- Holds the roller that leads a live electric-fence rope onto a reel, and keeps the pulse off the steel handlebar it is mounted on.
- Datum: the centre of the handlebar's flat rear face, which is 31.75 mm high.
- Two M6 steel bolts come through the handlebar 33 mm each side of the datum and stand out 16.7 mm.
- Roller: 26 mm diameter, 30 mm long, on a 6 × 60 mm steel pin 52 mm out and 7 mm up.
- A plastic keeper bar, 20 mm high, closes the open end 80 mm out, 6 mm up, with two M6 nylon screws 33 mm each side, reaching 14 mm in.
- Rope: 6.35 mm, 400 N in a snag; it may put 700 N on the roller.
- Keep 25 mm from the rope's space to earthed metal.
- Rain and grit; 150 a year.

Insulation comes first, so the whole fork is plastic. Acetal takes threads and a pressed pin, and it can be milled from 25 mm sheet.

The fork is 92 mm wide and 80 mm long. Its window is 31 mm wide, 0.5 mm clear at each end of the roller, and starts 37 mm from the handlebar. From the tips of the steel bolts to the window's corners there is 25 mm, of which 22 mm is solid plastic. Their tapped holes are blind for the same reason.

Each arm is 30.5 mm wide. The pin is pressed into 5.9 mm holes and its ends stay 16 mm inside the outer faces, so a hand cannot touch it. It bears over 14.5 mm in each arm: 350 / (6 × 14.5) = 4 MPa.

The keeper's screw holes are also blind and end 6 mm short of the pin's. The fork's upper face lies flush with the handlebar's.

The model, in FreeCAD:

```python
"""Rope guide. An insulating fork on the handlebar's rear face; the rope comes up from the grass and runs over its roller.
The live rope keeps 25 of air and more than 50 of surface from the handlebar.
Origin on that rear face, level with the fork's underside, 9.125 below the brief's datum; x runs out from the handlebar and z up."""

import FreeCAD as App
import Part
from FreeCAD import Vector

SIDES = (-1, 1)  # of the fork's middle, along y
BAR_TUBE = (31.75, 2, 4)
GUIDE_W = 92
GUIDE_REACH = 80
GUIDE_T = 25
GUIDE_BOLT = 33
GUIDE_FOOT_Z = GUIDE_T - BAR_TUBE[0] / 2  # its bolts' height, with the guide flush with the handlebar's top
GUIDE_TAP, KEEPER_TAP, TAP_ROOM = 19, 16, 3  # blind, so that solid plastic lies between the steel bolts and the rope
KEEPER = (16, 20, 4)  # width, height, corner radius
KEEPER_Z = GUIDE_T - KEEPER[1] / 2
GUIDE_ROLLER = (26, 30, 6.3)
GUIDE_ROLLER_AT = (52, 16)
ROLLER_PIN_HOLE = 5.9
GUIDE_WINDOW = GUIDE_ROLLER[1] + 1

GUIDE_HOLES = [((GUIDE_ROLLER_AT[0], s * GUIDE_W / 2, GUIDE_ROLLER_AT[1]), (0, -s, 0), ROLLER_PIN_HOLE, (GUIDE_W - GUIDE_WINDOW) / 2) for s in SIDES]
GUIDE_TAPS = [tap for s in SIDES for tap in (((0, s * GUIDE_BOLT, GUIDE_FOOT_Z), (1, 0, 0), 6, GUIDE_TAP), ((GUIDE_REACH, s * GUIDE_BOLT, KEEPER_Z), (-1, 0, 0), 6, KEEPER_TAP))]


def drill(shape, holes):
    for mouth, direction, d, depth in holes:
        shape = shape.cut(Part.makeCylinder(d / 2, depth, Vector(*mouth), Vector(*direction)))
    return shape


side, gap, root = GUIDE_W / 2, GUIDE_WINDOW / 2, GUIDE_ROLLER_AT[0] - GUIDE_ROLLER[0] / 2 - 2
guide = Part.makeBox(GUIDE_REACH, GUIDE_W, GUIDE_T, Vector(0, -side, 0))
guide = guide.cut(Part.makeBox(GUIDE_REACH - root, GUIDE_WINDOW, GUIDE_T, Vector(root, -gap, 0)))

# Round the upright edges, except the two at the window's mouth
upright = [e for e in guide.Edges if e.BoundBox.ZLength > GUIDE_T / 2]
mouth_edges = [e for e in upright if e.CenterOfMass.x > GUIDE_REACH - 1 and abs(e.CenterOfMass.y) < gap + 1]
guide = guide.makeFillet(2, [e for e in upright if not any(e.isSame(m) for m in mouth_edges)])

guide = drill(guide, GUIDE_HOLES + GUIDE_TAPS)
guide = drill(guide, [(mouth, inward, d - 1, depth + TAP_ROOM) for mouth, inward, d, depth in GUIDE_TAPS])

result = guide
Part.show(result)
```
